One end of a steel switch box carries the operating handle, and this wall closes that end, inside a folded body 218 mm high and 152.6 mm deep. Measured back and up from the body's lower front inside corner, it carries a 20.6 mm handle journal at 48.1/125, a latch pin with a 6 mm tail at 33.1/149.5 and an interlock pivot with a 6 mm tail at 28.1/207; a 3 mm plate with its own journal bore lies against the inside, and the 8.5 mm riveted end of a pawl pin stands 1.5 mm out of that plate towards the wall at 15.1/93. The interlock lever runs out through the body's back between 184 and 212 mm up, close to the wall's inner face, and a pole may pull the handle with 150 N, 34 mm outside the wall; 2,000 a year, indoors.

The wall has to hold three pivots in place, clear a fourth and pass the handle's load into the body. I cut it by laser from 1.5 mm DC01, which places all four holes in one setting, then fold it and coat it after welding.

Flanges at top, bottom and back reach 14 mm into the body and give flat laps for spot welds. The front edge stays plain and flush with the body's rim. Reliefs at the corners keep the three folds apart.

The rear flange stops 1.5 mm below the interlock lever's opening, since it would otherwise lie across the lever's path. Above that point the wall runs flat to the back.

The journal hole is 21 mm, 0.4 mm over the journal. The pole's pull tips the journal with 150 N × 34 mm = 5.1 N·m, so the plate behind shares the bearing. Tails of 6 mm get 6.2 mm holes. The pawl pin's riveted end lies within the wall's thickness, in a 12 mm hole that clears it by 1.75 mm all round.

The part in CadQuery (millimetres):

```python
"""Handle wall.

x runs inward from the wall's outer face, y back from 1.9 mm in front of the body's rim,
z up from mid-height, 109 mm above the body's inside floor. Heights such as HUB_Z count
from 3.5 mm below that floor.
"""

import cadquery as cq

T = 1.5
RELIEF = 0.8
HEIGHT = 225
LEFT = 11.5
RIM = 1.9
BACK = 156
TOP = 223
MID, REAR, CEILING = HEIGHT / 2, BACK - T, TOP - T
FLANGE = 14  # spot-welded laps
HUB_Y = 50
HUB_Z = 128.5
JOURNAL = 21
TAIL_HOLE = 6.2
LATCH_Y = 35
LATCH_Z = 153
PAWL_Y = 17
PAWL_Z = 96.5
LEVER_Z = 3.2
STAB_AT = (30, 210.5)
STAB_SLOT = (4, 28)
STAB_SLOT_AT = (LEFT + T + LEVER_Z, 201.5)


def block(x0, x1, y0, y1, z0, z1):
    return cq.Workplane(origin=(x0, y0, z0)).box(x1 - x0, y1 - y0, z1 - z0, centered=False)


def make_end_wall():
    edge = CEILING - MID
    bend = REAR - 2 * T - RELIEF
    # top and bottom flanges
    channel = block(0, FLANGE, RIM, bend, -edge, edge).edges("|Y and <X").fillet(2 * T)
    channel = channel.cut(
        block(T, FLANGE + 1, RIM - 1, bend + 1, T - edge, edge - T).edges("|Y and <X").fillet(T)
    )
    # rear flange
    half = edge - 2 * T - RELIEF
    rear = block(0, FLANGE, RIM, REAR, -half, half).edges("|Z and <X and >Y").fillet(2 * T)
    rear = rear.cut(
        block(T, FLANGE + 1, RIM - 1, REAR - T, -half - 1, half + 1)
        .edges("|Z and <X and >Y")
        .fillet(T)
    )
    return channel.union(rear)


bend, low, high = REAR - 2 * T - RELIEF, STAB_SLOT_AT[1] - STAB_SLOT[1] / 2 - MID, CEILING - MID - 2 * T - RELIEF
result = (
    make_end_wall()
    # the rear flange ends below the opening for the interlock lever (STAB)
    .cut(block(0, FLANGE, bend, REAR, low - T, high + T))
    .union(block(0, T, bend, REAR, low, high))
)
for y, z, d in ((HUB_Y, HUB_Z, JOURNAL), (LATCH_Y, LATCH_Z, TAIL_HOLE), (*STAB_AT, TAIL_HOLE), (PAWL_Y, PAWL_Z, 12)):
    result = result.cut(cq.Workplane("YZ").center(y, z - MID).circle(d / 2).extrude(FLANGE))
```
